An air cylinder moves a tool changer's carriage. It pushes with 750 N and pulls with 630 N. Its rod ends in a round coupler, 22 mm across, with a neck cut flat to 12 mm over a length of 15.15 mm. Design the part on the carriage that the neck engages.

Datum is the rod's axis. The carriage plate, 8 mm steel, lies 16 mm to one side of it. On the other side, fixed bolt heads pass 26 mm away. Along the rod, bearing blocks leave a gap of 31 mm.

The rod must never be loaded sideways: allow it 1 mm of shift in every direction across its axis, and a little tilt. End play should stay near 0.15 mm. The fitter lays the coupler in from the side away from the plate. 300 a year.

The coupler's shoulders should push on a fork that leaves its neck free. I saw a 28 mm length from 40 × 15 mm bright S235 bar and mill one slot into it. The 15 mm thickness in a 15.15 mm neck gives the end play, and leaves 8 mm to the bearing block on each side.

The slot is 14 mm wide for the 12 mm neck, and its floor lies 12 mm from the axis, where the coupler's radius is 11 mm. That makes 1 mm of float each way. The slot is open at the far side for assembly. The lug ends 12 mm beyond the axis, well clear of the bolt heads.

Its two 13 mm prongs bend little: 750 N × 12 mm on a section modulus of 975 mm³ is 9 MPa. Welds along the two narrow sides hold it to the plate and leave the faces the coupler bears on clean.

The part in CadQuery (millimetres):

```python
"""Rod lug. Welded to the carriage plate's back. The origin is the rod's axis; the slot opens to +X."""

import cadquery as cq

HOUSING_D = 92
BACK_Y = HOUSING_D / 2
CARRIAGE_T = 8
BLOCK_Y = BACK_Y + CARRIAGE_T
CYL_Y = 70
LUG_W, LUG_T, LUG_H = 40, 15, 28
COUPLER_D = 22
COUPLER_NECK = 12
COUPLER_FLOAT = 1
LUG_SLOT, LUG_SLOT_DEPTH = COUPLER_NECK + 2 * COUPLER_FLOAT, COUPLER_D / 2 + COUPLER_FLOAT  # the depth counts from the rod's axis

slot = (
    cq.Workplane("XY", origin=(-LUG_SLOT_DEPTH, 0, 0))
    .box(LUG_H, LUG_SLOT, LUG_T, centered=(False, True, False))
)

lug = (
    cq.Workplane("XY", origin=(BLOCK_Y - CYL_Y, 0, 0))
    .box(LUG_H, LUG_W, LUG_T, centered=(False, True, False))
    .cut(slot)
)

result = lug
```
